This piece locates the chip in a programming socket. Sizes in mm: z from the board, x and y from the middle.

- Chip: JEDEC MS-013, 28 leads at most, pitch 1.27, body 7.4 to 7.6 wide, lead span 10.0 to 10.65, leads up to 0.51 wide, feet at z 11.3. Tweezers must reach under it.
- Base: flat at z 5.1, with 2.0 holes at x ±7.6, 2.5 deep, then wider.
- Contacts: 14 places a side, 0.3 thick, standing outside y 4.75. Each tip, at y 4.12 to 4.45, needs a stop at z 11.2 (0.1 N) and swings up and outward.
- Push frame: four sliding ribs, x 10.1 to 11.05, y 5.55 to 6.7, up to z 11.3, need guiding outside.
- Divider: at x -4.95, with pegs at y ±2.7, 2 long, 1.2 over crush ribs, and a central tongue 2.8 wide, 1.5 deep.

20,000 a year, to 105 °C.

Fine teeth that must keep their pitch at 105 °C point to injection-moulded PPS with 40% glass.

The body drops between two fences, 7.6 mm apart at the foot: the widest just fits. The comb's teeth start at y 5.4, just beyond the longest lead at 5.325, and lean back above as a lead-in. Sloping posts stand 0.35 mm from the end leads' middles, which leaves 0.095 mm beside the widest lead.

The comb's slots are 0.45 mm wide and flare below, so the seat passes over contacts already standing in the base. Each ends inboard in a sill at z 11.2, where the tip rests. The sills reach out to y 4.6, under the tips, so a tool must hold the tips outward beyond that until the seat is down. Below the shelf the body narrows to y ±4.1, clear of the contacts.

A lengthwise channel, 3 mm wide and 3.4 deep, lets tweezers under the chip and takes the tongue. Lips on the end walls guide the frame's ribs with 0.08 mm of play. Two pegs with crush ribs hold the seat down.

CAD program (CadQuery, mm):

```python
"""Seat."""

import math

import cadquery as cq

PITCH = 1.27
PLACES = 14
DRAFT, PRESS = 0.5, 0.2  # degrees; interference across crush ribs, twice the moulding tolerance
BASE_TOP = 5.1
SLOT_W = 0.45
PEG_D = 2
PEG_L = 3
PEG_X = 7.6
CRUSH_W = 0.2
SEAT_X, SEAT_Y, SEAT_TOP = 10.85, 4.1, 11.3
CHANNEL_W, CHANNEL_Z, WELL_L = 3, 7.9, 9.8
COMB_Y, COMB_BACK, COMB_FOOT, COMB_TOP = 5.4, 6.8, 8.4, 13.1  # takes the MS-013 lead span of 10.0 to 10.65
TOOTH_FRONT, TOOTH_BACK, TOOTH_KNEE = 5.65, 6.55, 12.3
SILL_Y, SILL_Z = 4.6, 11.2  # sill in each slot's inner end, on which the tip rests
LEAD_ROOM = 0.35  # from an end lead's middle to the post; MS-013 leads are 0.31 to 0.51 wide
POST_X, POST_T, POST_BACK, POST_Y, POST_END, POST_KNEE, POST_TOP = 9.25, 0.55, 9.95, 4.05, 7, 11.7, 13.4
FENCE_Y, FENCE_L, FENCE_TOP = 3.8, 13, 11.8  # the fences centre the MS-013 body, 7.4 to 7.6 wide
DOWEL_D, DOWEL_L, DOWEL_Y = 1, 2, 2.7  # the divider's pegs
PINHOLE_D, PINHOLE_X, PINHOLE_Y = 0.6, 7.6, 3.2
MARK, BLADE_MARK_X, BLADE_MARK_Y, PIN_MARK_X = 0.1, 3.9, 3.5, 8.7  # ejector marks
DIVIDER_X = -4.95
GUIDE_Y = 5.55
GUIDE_T = 1.15
GUIDE_PLAY, LIP_T, END_T = 0.08, 0.8, 1.1  # play a side, 0.11 with the draft; the seat's lips and end walls
STEPS = [k - (PLACES - 1) / 2 for k in range(PLACES)]


def symmetric(*half):
    """Corners of an outline, from those of its right half."""
    return [*half, *[(-u, v) for u, v in reversed(half)]]


def ribbed_peg(hole_d, length):
    """A peg that clears its hole and grips it by four crush ribs."""
    core, crest = hole_d / 2 - 0.05, (hole_d + PRESS) / 2
    peg = cq.Workplane("XY").circle(core).extrude(length).faces("<Z").edges().chamfer(0.15)
    outline = symmetric((core - 0.1, 0.2), (crest, 0.7), (crest, length))
    for plane in ("XZ", "YZ"):
        peg = peg.union(cq.Workplane(plane).polyline(outline).close().extrude(CRUSH_W / 2, both=True))
    return peg


stop, lip = STEPS[-1] * PITCH + LEAD_ROOM, GUIDE_Y + GUIDE_T + GUIDE_PLAY

# posts; their sloping faces steer the end leads
posts = (
    cq.Workplane("XZ")
    .polyline([(stop, SEAT_TOP), (POST_BACK, SEAT_TOP), (POST_X + POST_T, POST_TOP), (POST_X, POST_TOP), (stop + 0.01, POST_KNEE)])
    .close()
    .extrude(-POST_END)
    .mirror("YZ", union=True)
)
post_sides = (
    cq.Workplane("YZ")
    .polyline([(POST_Y, SEAT_TOP), (POST_END, SEAT_TOP), (POST_END - 0.1, POST_TOP), (POST_Y + 0.1, POST_TOP)])
    .close()
    .extrude(SEAT_X, both=True)
)
shelf = (
    cq.Workplane("YZ")
    .polyline([(FENCE_Y, COMB_FOOT), (SEAT_Y, COMB_FOOT), (COMB_BACK, SEAT_TOP - 1), (COMB_BACK, SEAT_TOP), (FENCE_Y, SEAT_TOP)])
    .close()
    .extrude(POST_X, both=True)
)
# teeth with a lead-in
teeth = (
    cq.Workplane("YZ")
    .polyline([(COMB_Y, SEAT_TOP), (COMB_BACK, SEAT_TOP), (TOOTH_BACK, COMB_TOP), (TOOTH_FRONT, COMB_TOP), (COMB_Y + 0.02, TOOTH_KNEE)])
    .close()
    .extrude(STEPS[-1] * PITCH, both=True)
)
# slots, flared below to pass over the contacts
slot = symmetric((SLOT_W / 2 + 0.1, COMB_FOOT), (SLOT_W / 2, SEAT_TOP), (SLOT_W / 2 + 0.02, COMB_TOP))
slots = cq.Workplane("XZ", origin=(0, COMB_BACK, 0))
for step in STEPS:
    slots = slots.polyline([(step * PITCH + u, v) for u, v in slot]).close()
slots = slots.extrude(COMB_BACK - SILL_Y)
# they run on over the sills
sills = (
    cq.Workplane("XY", origin=(0, (SEAT_Y + SILL_Y) / 2, SILL_Z))
    .rarray(PITCH, 1, PLACES, 1)
    .box(SLOT_W, SILL_Y - SEAT_Y, SEAT_TOP - SILL_Z, centered=(True, True, False))
)
# fence between the chip's body and its leads
fence = (
    cq.Workplane("YZ")
    .polyline([(FENCE_Y, SEAT_TOP), (SEAT_Y, SEAT_TOP), (SEAT_Y - 0.02, FENCE_TOP), (FENCE_Y + 0.07, FENCE_TOP)])
    .close()
    .extrude(FENCE_L / 2, both=True)
)
comb = (
    posts.intersect(post_sides)
    .union(shelf)
    .union(teeth)
    .cut(slots)
    .cut(sills)
    .union(fence)
    .mirror("XZ", union=True)
)

inset = (SEAT_TOP - BASE_TOP) * math.tan(math.radians(DRAFT))
seat = (
    cq.Workplane("XZ")
    .polyline(symmetric((SEAT_X - inset, BASE_TOP), (SEAT_X, SEAT_TOP)))
    .close()
    .extrude(SEAT_Y, both=True)
    .intersect(
        cq.Workplane("YZ")
        .polyline(symmetric((SEAT_Y - inset, BASE_TOP), (SEAT_Y, SEAT_TOP)))
        .close()
        .extrude(SEAT_X, both=True)
    )
    .faces("<Z")
    .edges("|X")
    .chamfer(0.4)  # leads in between the contact rows
)
# end walls, with lips outside the frame's guide ribs
wall = symmetric((lip + LIP_T, POST_BACK - END_T), (lip + LIP_T, SEAT_X), (lip, SEAT_X), (lip, POST_BACK))
walls = (
    cq.Workplane("XY", origin=(0, 0, SEAT_TOP))
    .polyline([(v, u) for u, v in wall])
    .close()
    .extrude(BASE_TOP - SEAT_TOP, taper=DRAFT)
    .mirror("YZ", union=True)
)
seat = seat.union(walls).union(comb)

# channel for tweezers
narrowing = (SEAT_TOP - CHANNEL_Z) * math.tan(math.radians(DRAFT))
channel = (
    cq.Workplane("YZ")
    .polyline(symmetric((CHANNEL_W / 2 - narrowing, CHANNEL_Z), (CHANNEL_W / 2, SEAT_TOP)))
    .close()
    .extrude(SEAT_X, both=True)
)
well = (
    cq.Workplane("XY", origin=(0, 0, CHANNEL_Z))
    .rect(WELL_L, CHANNEL_W - 0.1)
    .extrude(BASE_TOP - CHANNEL_Z, taper=DRAFT)
)
seat = seat.cut(channel).cut(well)

pinholes = (
    cq.Workplane("XY", origin=(0, 0, SEAT_TOP))
    .rarray(PINHOLE_X, 2 * PINHOLE_Y, 3, 2)
    .circle(PINHOLE_D / 2)
    .extrude(-2 * PINHOLE_D)
)
dowel_holes = (
    cq.Workplane("XY", origin=(DIVIDER_X, 0, SEAT_TOP))
    .pushPoints([(0, -DOWEL_Y), (0, DOWEL_Y)])
    .circle(DOWEL_D / 2)
    .extrude(-(DOWEL_L + 0.3))
)
blade_marks = (
    cq.Workplane("XY", origin=(0, 0, SEAT_TOP))
    .rarray(2 * BLADE_MARK_X, 2 * BLADE_MARK_Y, 2, 2)
    .box(2, 0.5, 2 * MARK)
)
pin_marks = (
    cq.Workplane("XY", origin=(0, 0, CHANNEL_Z))
    .pushPoints([(-PIN_MARK_X, 0), (PIN_MARK_X, 0)])
    .circle(1)
    .extrude(-MARK)
)
seat = seat.cut(pinholes).cut(dowel_holes).cut(blade_marks).cut(pin_marks)

peg = ribbed_peg(PEG_D, PEG_L)
for x in (-PEG_X, PEG_X):
    seat = seat.union(peg.translate((x, 0, BASE_TOP - PEG_L)))

result = seat
```
